Floor plate for the overhanging nose of a rail cart; the same plate serves both ends. Datum: middle of the bulkhead's face, y pointing back toward the cart, so the nose lies at negative y.

It is welded to the bulkhead at y 0, to side frames whose inner faces are at x ±637 as far as y -806, and to an end frame whose inner face is at y -887 and spans x ±556. Between side and end frames the nose's corners are cut off at 45 degrees.

It carries an electrical box of 55 kg on four rubber mounts with M8 studs 10 long, at x ±400, y -300 and -620. A horn is held by M8 screws at (±55, -770). A magnetic switch with a 22 mm stem looks down through it at (570, -450).

Damp air, splashes from below. 40 a year.

Three neighbours set the outline, so the plate is 1,274 wide and 887 long, with its two outer corners chamfered by 81. That brings its slanting edges exactly from the end of each side frame to the end frame.

The rubber mounts settle the thickness. Their studs are 10 long, and a 10 mm plate gives them thread over their whole length with nothing sticking out below. Strength is no issue: the box's 540 N in mid-span gives 172 N m, and 12 MPa over the full width.

Mild steel S235 is enough, and it is laser-cut in one piece. The six M8 holes are then drilled and tapped in the plate, so box and horn can be fitted from above without anyone holding nuts under the cart. The switch gets a plain 22.5 hole and its own nut.

The model, in FreeCAD:

```python
"""Nose floor."""

import FreeCAD as App
import Part
from FreeCAD import Vector

HALF_L = 3150
HALF_W = 650
SHEET = 3
DEVICE_HOLE = 22.5
BEAM_HALF = 2230
PLATE_T = 20
NOSE_Y = BEAM_HALF + PLATE_T
FRAME_T = 10
FRAME_X, FRAME_Y = HALF_W - SHEET - FRAME_T, HALF_L - SHEET - FRAME_T
FRAME_CORNER = 81
HORN_AT, TRACK_SWITCH_AT = (0, 3020), (570, 2700)
BOX_Y = 2710
BOX_MOUNTS = [(x, y) for x in (-400, 400) for y in (-160, 160)]


def moved(points, dx, dy):
    return [(x + dx, y + dy) for x, y in points]


def pierce(shape, points, d):
    return shape.cut([Part.makeCylinder(d / 2, FRAME_T, Vector(x, y, 0)) for x, y in points])


HORN_EARS = [(-55, 0), (55, 0)]
FLOOR_HOLES = moved(BOX_MOUNTS, 0, NOSE_Y - BOX_Y) + moved(HORN_EARS, HORN_AT[0], NOSE_Y - HORN_AT[1])


def make_nose_floor():
    y0 = NOSE_Y - FRAME_Y
    outline = [
        (-FRAME_X + FRAME_CORNER, y0),
        (FRAME_X - FRAME_CORNER, y0),
        (FRAME_X, y0 + FRAME_CORNER),
        (FRAME_X, 0),
        (-FRAME_X, 0),
        (-FRAME_X, y0 + FRAME_CORNER),
    ]
    wire = Part.makePolygon([Vector(x, y, 0) for x, y in outline + outline[:1]])
    p = Part.Face(wire).extrude(Vector(0, 0, FRAME_T))
    p = pierce(p, FLOOR_HOLES, 8)  # M8
    p = pierce(p, [(TRACK_SWITCH_AT[0], NOSE_Y - TRACK_SWITCH_AT[1])], DEVICE_HOLE)
    return p


result = make_nose_floor()
Part.show(result)
```
